We need the main member of a wheelchair's left arm. It sits under a wooden armrest and joins the front leg, the rear leg and the backrest.

Positions are forward of the backrest pivot, and down from the armrest's underside:

- Backrest pivot: 0 and 10 mm, 6 mm rivet.
- Rear leg: 124 and 13.9 mm, 5 mm rivet.
- Front leg: 251 and 30 mm, 5 mm rivet.
- Both legs are 17.46 mm square tubes that come up from below, with a 0.5 mm washer on each side. The rear leg's top corner reaches to 3.6 mm below the armrest.
- A separate flat plate closes the outer side of the tubes and shares the three rivets.
- The backrest's upright stands beside the arm, on the rider's side, with a 4.6 mm spacer between. On the same rivet an 18.5 mm spacer keeps the arm's two sides apart.
- The armrest is 30 mm wide and takes 3.5 mm screws from below at 39, 89, 194 and 219 mm.
- A rider getting up may press with 500 N anywhere between the pivots.
- Five a year.

The armrest needs a flat seat and the pivots need an upright wall, so one sheet folded once gives both. With the second side a separate plate, there's no deep, narrow channel to fold.

I take 1.9 mm S355, laser-cut, folded and powder coated. The top is 22.3 mm wide and stays hidden under the 30 mm armrest. It is also thin enough to pass over the rear leg's corner, 3.6 mm down.

The wall is 21 mm deep, which covers the two rear pivots. The front one lies 30 mm down, so a rounded lug drops to 41 mm there and the rest stays slim.

The backrest hole starts only 1.95 mm past the end of the bend, about one sheet thickness, and folding could pull it oval. So that hole isn't laser-cut: it is drilled to 6.3 mm after the fold, before coating.

Pressing with 500 N midway between the leg pivots gives 500 x 127 / 4 = 15.9 N m. If the angle carried all of it, its lower edge would see about 75 MPa, far below the steel's 355.

The model, in FreeCAD:

```python
"""Arm angle. Forward is -y, and the backrest pivot lies at y = -96; z = 0 is the armrest's underside, x = 0 the middle of the leg tubes."""

import FreeCAD as App
import Part
from FreeCAD import Vector
from math import cos, radians, sin

DOWN = Vector(0, 0, -1)
TUBE = 17.462
HALF = TUBE / 2
RIVET_HOLE = 5.2
BACK_RIVET_HOLE = 6.3
BLIND_HOLE = 4.1
RAIL_Z = 174
FRONT_Y = -435
FRONT_LEAN = 13
FRONT_PIVOT = 391
REAR_Y = 0
REAR_LEAN = 29
REAR_PIVOT = 454
CHANNEL_HALF, CHANNEL_TOP, CHANNEL_H, CHANNEL_FRONT, CHANNEL_REAR = HALF + 2.4, 585, 21, -362, -84
CHANNEL_T, CHANNEL_R = 1.9, 3
LUG_R, LUG_ROOT = 11, 34
ARM_SCREWS = (-135, -185, -290, -315)
HORN_FRONT = -412  # the right arm's longer front end; here it only sets how far the blank runs before it is trimmed
BACK_Y, BACK_Z = -96, 575
ARM_PIVOTS = [
    Vector(0, FRONT_Y + FRONT_PIVOT * sin(radians(FRONT_LEAN)), RAIL_Z + FRONT_PIVOT * cos(radians(FRONT_LEAN))),
    Vector(0, REAR_Y - REAR_PIVOT * sin(radians(REAR_LEAN)), RAIL_Z + REAR_PIVOT * cos(radians(REAR_LEAN))),
    Vector(0, BACK_Y, BACK_Z),
]


def bore(point, axis, d, depth):
    """The cutter for a hole from a point, along an axis."""
    return Part.makeCylinder(d / 2, depth, point, axis)


def channel_cheek():
    """A cheek of the arm channel from the side: y, and z from the channel's top; as wide as the channel."""
    y, z = ARM_PIVOTS[0].y, ARM_PIVOTS[0].z - CHANNEL_TOP
    points = [(CHANNEL_REAR, 0), (CHANNEL_FRONT, 0), (CHANNEL_FRONT, -CHANNEL_H), (y - LUG_R, z - LUG_R), (y + LUG_R - 3, z - LUG_R),
              (CHANNEL_FRONT + LUG_ROOT, -CHANNEL_H), (CHANNEL_REAR, -CHANNEL_H)]
    outline = Part.makePolygon([Vector(-CHANNEL_HALF, py, pz) for py, pz in points + points[:1]])
    cheek = Part.Face(outline).extrude(Vector(2 * CHANNEL_HALF, 0, 0))
    corners = [e for e in cheek.Edges if e.BoundBox.XLength > 1 and e.CenterOfMass.z < -1]
    return cheek.makeFillet(8, corners)


def cheek_holes():
    return [(p.y, p.z - CHANNEL_TOP, d) for p, d in zip(ARM_PIVOTS, (RIVET_HOLE, RIVET_HOLE, BACK_RIVET_HOLE))]


def bend(r):
    """Start, middle and end of the bend's arc, from the cheek to the top."""
    x, z = -CHANNEL_HALF + CHANNEL_R + CHANNEL_T, -CHANNEL_R - CHANNEL_T
    return [Vector(x - r * cos(radians(a)), CHANNEL_REAR, z + r * sin(radians(a))) for a in (0, 45, 90)]


outer = bend(CHANNEL_R + CHANNEL_T)
inner = bend(CHANNEL_R)
side = 120 - CHANNEL_HALF
outer_low = Vector(-CHANNEL_HALF, CHANNEL_REAR, -120)
inner_low = Vector(-CHANNEL_HALF + CHANNEL_T, CHANNEL_REAR, -120)
outer_side = Vector(side, CHANNEL_REAR, 0)
inner_side = Vector(side, CHANNEL_REAR, -CHANNEL_T)
profile = Part.Wire([
    Part.LineSegment(outer_low, outer[0]).toShape(),
    Part.Arc(*outer).toShape(),
    Part.LineSegment(outer[2], outer_side).toShape(),
    Part.LineSegment(outer_side, inner_side).toShape(),
    Part.LineSegment(inner_side, inner[2]).toShape(),
    Part.Arc(*reversed(inner)).toShape(),
    Part.LineSegment(inner[0], inner_low).toShape(),
    Part.LineSegment(inner_low, outer_low).toShape(),
])

angle = Part.Face(profile).extrude(Vector(0, HORN_FRONT - CHANNEL_REAR, 0))
angle = angle.common(channel_cheek())
for y in ARM_SCREWS:
    angle = angle.cut(bore(Vector(0, y, 0), DOWN, BLIND_HOLE, CHANNEL_T))
for y, z, d in cheek_holes():
    angle = angle.cut(bore(Vector(-CHANNEL_HALF, y, z), Vector(1, 0, 0), d, CHANNEL_T))

result = angle.removeSplitter()
Part.show(result)
```
